A survey aircraft's wing panel ends at the pod with this part, which sets the skins' shape there and ties joiner, spar and rear pin together. Datum: leading edge, y aft, z from the flat underside.

- Skins: 0.5 mm thick, on the given 240 mm section.
- Spar web: 3 mm thick at y 70, slotted from above down to z 14.
- Spar caps: 8 x 1 mm strips along the web's upper and lower edges.
- Joiner sleeve: 22 mm outside, axis at y 82.6, z 15.5, bonded to the web.
- Rear pin: 6 mm, at y 158, z 11. Lifting the aircraft by its tail puts 59 N on it at each panel.
- Servo leads pass at y 108, z 14, up to 4 mm wide.
- Thickness available along the span: 3 mm, up to the drag spar, which is bonded end-on to the rib's outboard face at y 171. The web's slot for the rib is open at the web's inboard end and 3.1 mm wide.
- 300 a year for both panels.

The rib is a flat profile full of holes whose places matter, so it is laser-cut from 3 mm plywood. Its outline lies 0.69 mm inside the section: the skin plus 0.19 mm for glue. It stops about 13 mm short of the trailing edge, where the skins close on each other.

A 3.2 mm slot from below, up to z 14, makes a half lap with the web. Notches 8.2 mm wide clear the caps. The sleeve's 22.2 mm hole opens into the half lap, so the sleeve can touch the web and be bonded to it. That leaves less than 4 mm of plywood above and below the sleeve, the rib's thinnest places.

The pin's hole is 6.2 mm. Its 59 N gives 59 / (6 x 3) = 3.3 MPa of bearing pressure, with about 6 mm of wood above the hole and 7 mm below.

A 10 mm hole passes the leads. Two further slots, in the nose and ahead of the pin, take out unused wood.

The model, in OpenSCAD:

```openscad
// Root rib, lying flat: the wing's y and z are its x and y, and its thickness runs along z.

$fn = 96;

SKIN = 0.5;
RIB_GLUE = 0.19;
PLY = 3;
SLOT_PLAY = 0.2;
EDGE = 0.8;
INCIDENCE = 2;
WING_TOP = [[0, 0], [1.2, 2.2], [2.5, 3.3], [5, 4.9], [10, 7.1], [20, 9.3], [30, 10.1], [40, 10], [50, 9.2], [60, 7.9], [70, 6.1]];
WING_BOTTOM = [[0, 0], [1.2, 1.5], [2.5, 2], [5, 2.6], [10, 2.9], [20, 80 * tan(INCIDENCE)]];
ROOT_CHORD = 240;
SPAR_Y = 70;
CAP_W = 8;
CAP_T = 1;
LAP_Z = 14;
TUBE_Y = 82.6;
TUBE_Z = 15.5;
SLEEVE_D = 22;
PIN_Y = 158;
PIN_Z = 11;
PIN_D = 6;
LEAD_Y = 108;
LEAD_Z = 14;
LEAD_HOLE_D = 10;
NOSE_Z = ROOT_CHORD * sin(INCIDENCE) + EDGE;
FAR = 300;
STEPS = 24;  // points per span of a curve

// The cubic curve through values with these slopes at the knots.
function curve_at(knots, values, slopes, u) =
    let (
        k = max([for (i = [0 : len(knots) - 2]) if (i == 0 || knots[i] <= u) i]),
        h = knots[k + 1] - knots[k],
        t = (u - knots[k]) / h
    )
    (1 - t) * (1 - t) * ((1 + 2 * t) * values[k] + t * h * slopes[k])
        + t * t * ((3 - 2 * t) * values[k + 1] + (t - 1) * h * slopes[k + 1]);

// Slopes for a curve through the values that never overshoots them.
function smooth(knots, values) =
    let (
        last = len(knots) - 1,
        rates = [for (i = [0 : last - 1]) (values[i + 1] - values[i]) / (knots[i + 1] - knots[i])]
    )
    [for (i = [0 : last])
        i == 0 ? rates[0]
        : i == last ? rates[last - 1]
        : let (p = rates[i - 1], q = rates[i]) p * q > 0 ? 2 * p * q / (p + q) : 0];

// Slopes for a spline of continuous curvature; the first and the last one are given.
function spline_ways(knots, points, ways, rounds = 50) =
    rounds == 0 ? ways
    : spline_ways(knots, points, [for (i = [0 : len(knots) - 1])
        i == 0 || i == len(knots) - 1 ? ways[i]
        : let (a = knots[i] - knots[i - 1], b = knots[i + 1] - knots[i])
            (3 * (b / a * (points[i] - points[i - 1]) + a / b * (points[i + 1] - points[i]))
                - b * ways[i - 1] - a * ways[i + 1]) / (2 * (a + b))
    ], rounds - 1);

// One side of a section, that far inside the skin: its curve, and its straight run, which ends short of the trailing edge.
function foil_edges(foil, chord, inset) =
    let (
        last = len(foil) - 1,
        knots = [for (p = foil) sqrt(p[0])],
        fall = foil[last][1] / (100 - foil[last][0]),
        heights = [for (p = foil) chord * p[1] / 100 + EDGE * p[0] / foil[last][0]],
        slopes = smooth(knots, heights),
        points = [for (i = [0 : last])
            i == 0 ? [inset, 0]
            : let (
                u = knots[i],
                slope = i == last ? -fall
                    : (curve_at(knots, heights, slopes, u + 0.01) - curve_at(knots, heights, slopes, u - 0.01))
                        / (0.04 * u * chord / 100)
            )
            [u * u * chord / 100 + inset * slope / norm([1, slope]), heights[i] - inset / norm([1, slope])]],
        tail = [chord - inset, EDGE + inset * (fall - norm([1, fall]))],
        ways = spline_ways(knots, points, [for (i = [0 : last])
            i == 0 ? [0, points[1][1] / knots[1]]
            : i == last ? [1, -fall] * (2 * knots[last] * chord / 100)
            : [0, 0]]),
        run = tail - points[last]
    )
    concat(
        [for (k = [0 : last - 1], j = [0 : STEPS - 1])
            curve_at(knots, points, ways, knots[k] + (knots[k + 1] - knots[k]) * j / STEPS)],
        [points[last], points[last] + run * (1 - 12 / run[0])]
    );

// The wing's section, with the wing's y and z as its x and y.
function wing_section(chord, inset) =
    let (
        upper = foil_edges(WING_TOP, chord, inset),
        lower = foil_edges(WING_BOTTOM, chord, inset),
        outline = concat(upper, [for (i = [len(lower) - 1 : -1 : 1]) [lower[i][0], -lower[i][1]]])
    )
    [for (p = outline) [
        p[0] * cos(INCIDENCE) + p[1] * sin(INCIDENCE),
        NOSE_Z - p[0] * sin(INCIDENCE) + p[1] * cos(INCIDENCE)
    ]];

// The heights at which a section's outline passes y.
function crossings(section, y) =
    [for (i = [0 : len(section) - 1])
        let (a = section[i], b = section[(i + 1) % len(section)])
        if ((a[0] <= y) != (b[0] <= y)) a[1] + (b[1] - a[1]) * (y - a[0]) / (b[0] - a[0])];

// The bottom and the top that a section leaves free at all these places along its chord.
function room(section, places) = [
    max([for (y = places) min(crossings(section, y))]),
    min([for (y = places) max(crossings(section, y))])
];

module slot(separation, width) {
    hull()
        for (side = [-1, 1])
            translate([side * separation / 2, 0])
                circle(d = width);
}

// What all ribs share: the half lap on the web, notches for the caps, the way for the leads, and a hole in the nose.
module rib_outline() {
    section = wing_section(ROOT_CHORD, SKIN + RIB_GLUE);
    caps = room(section, [SPAR_Y - CAP_W / 2, SPAR_Y + CAP_W / 2]);
    nose = room(section, [26]);
    lead = room(section, [LEAD_Y]);

    difference() {
        polygon(section);
        translate([SPAR_Y - (PLY + SLOT_PLAY) / 2, LAP_Z - FAR])
            square([PLY + SLOT_PLAY, FAR]);
        for (z = [caps[0] + CAP_T + 0.05 - FAR / 2, caps[1] - CAP_T - 0.05 + FAR / 2])
            translate([SPAR_Y, z])
                square([CAP_W + SLOT_PLAY, FAR], center = true);
        translate([LEAD_Y, min(LEAD_Z, (lead[0] + lead[1]) / 2)])
            circle(d = LEAD_HOLE_D);
        translate([29, (nose[0] + nose[1]) / 2])
            slot(12, round(nose[1] - nose[0] - 11));
    }
}

linear_extrude(PLY)
    difference() {
        rib_outline();
        translate([TUBE_Y, TUBE_Z])
            circle(SLEEVE_D / 2 + 0.1);
        translate([SPAR_Y, LAP_Z - 6])
            square([TUBE_Y - SPAR_Y, 6]);
        translate([(LEAD_Y + PIN_Y) / 2 + 1, LEAD_Z - 1])
            slot(16, 13);
        translate([PIN_Y, PIN_Z])
            circle(PIN_D / 2 + 0.1);
    }
```
